- Fixes a propeller to a drone motor that turns anticlockwise, seen from above.
- Datum: the shoulder at the foot of the motor's free shaft end, z upward.
- Shaft: 4 mm, ending at z = 8. It has a flat from z = 2.5 to 6.5, 1.6 mm from the axis.
- Propeller: its underside must sit at z = 14. Hub 7.5 mm thick and 15 mm across, bore 5 mm.
- A spinner clamps it from above. The spinner's M5 x 0.8 thread begins at z = 26.5 and ends at z = 34.
- Speed 21,000 rpm, torque 0.11 N m, thrust 9.8 N upward.
- Drag must tighten the spinner, and the adapter must come off the shaft for service.
- Ten a year.

At 21,000 rpm the piece must run true, so it is round throughout and turned from aluminium 6061-T6 bar.

A 4 mm bore, 9.5 mm deep, takes the 8 mm shaft with room at its end. One M3 set screw at z = 4.5 bears on the middle of the flat. It carries the torque, stops the adapter from lifting off and can be undone. The body is 13 mm across, which gives that screw 4.5 mm of wall for its thread.

The propeller sits on a 16 mm flange, slightly wider than its hub, and is centred by a 5 mm stud. The stud ends at z = 32.5, so the spinner has about 6 mm of thread, more than one diameter. The stud's own thread starts at z = 23.5, above the hub, so the propeller's bore bears on plain metal.

The rotor turns anticlockwise, so drag turns the spinner clockwise on the stud. A right-hand thread tightens.

CAD program (CadQuery, mm):

```python
"""Prop adapter. The motor's shoulder, z = 0 in the brief, is at z = 13 here."""

import cadquery as cq

M3 = 3
LEAD_IN = 0.4
MOTOR_SHAFT = 4
ADAPTER_Z, ADAPTER_D, ADAPTER_FLANGE_D, ADAPTER_FLANGE_Z, ADAPTER_BORE_L = 13, 13, 16, 24, 9.5
SET_SCREW_Z = 17.5
STUD_D = 5
STUD_END = 45.5
PROP_Z = 27


def lathe(profile):
    """Revolves (radius, z) corners about z."""
    return cq.Workplane("XZ").polyline(profile).close().revolve(360, (0, 0, 0), (0, 1, 0))


def adapter_profile():
    body, flange, stud = ADAPTER_D / 2, ADAPTER_FLANGE_D / 2, STUD_D / 2
    return [
        (body - LEAD_IN, ADAPTER_Z),
        (body, ADAPTER_Z + LEAD_IN),
        (body, ADAPTER_FLANGE_Z),
        (flange - 0.8, ADAPTER_FLANGE_Z),
        (flange, ADAPTER_FLANGE_Z + 0.8),
        (flange, PROP_Z),
        (stud, PROP_Z),
        (stud, STUD_END - 0.6),
        (stud - 0.6, STUD_END),
    ]


shaft_bore = cq.Workplane("XY", origin=(0, 0, ADAPTER_Z)).circle(MOTOR_SHAFT / 2).extrude(ADAPTER_BORE_L)
set_screw = cq.Workplane("XZ", origin=(0, 0, SET_SCREW_Z)).circle(M3 / 2).extrude(-ADAPTER_D)

adapter = (
    lathe([(0, ADAPTER_Z), *adapter_profile(), (0, STUD_END)])
    .cut(shaft_bore)
    .cut(set_screw)
)

result = adapter
```
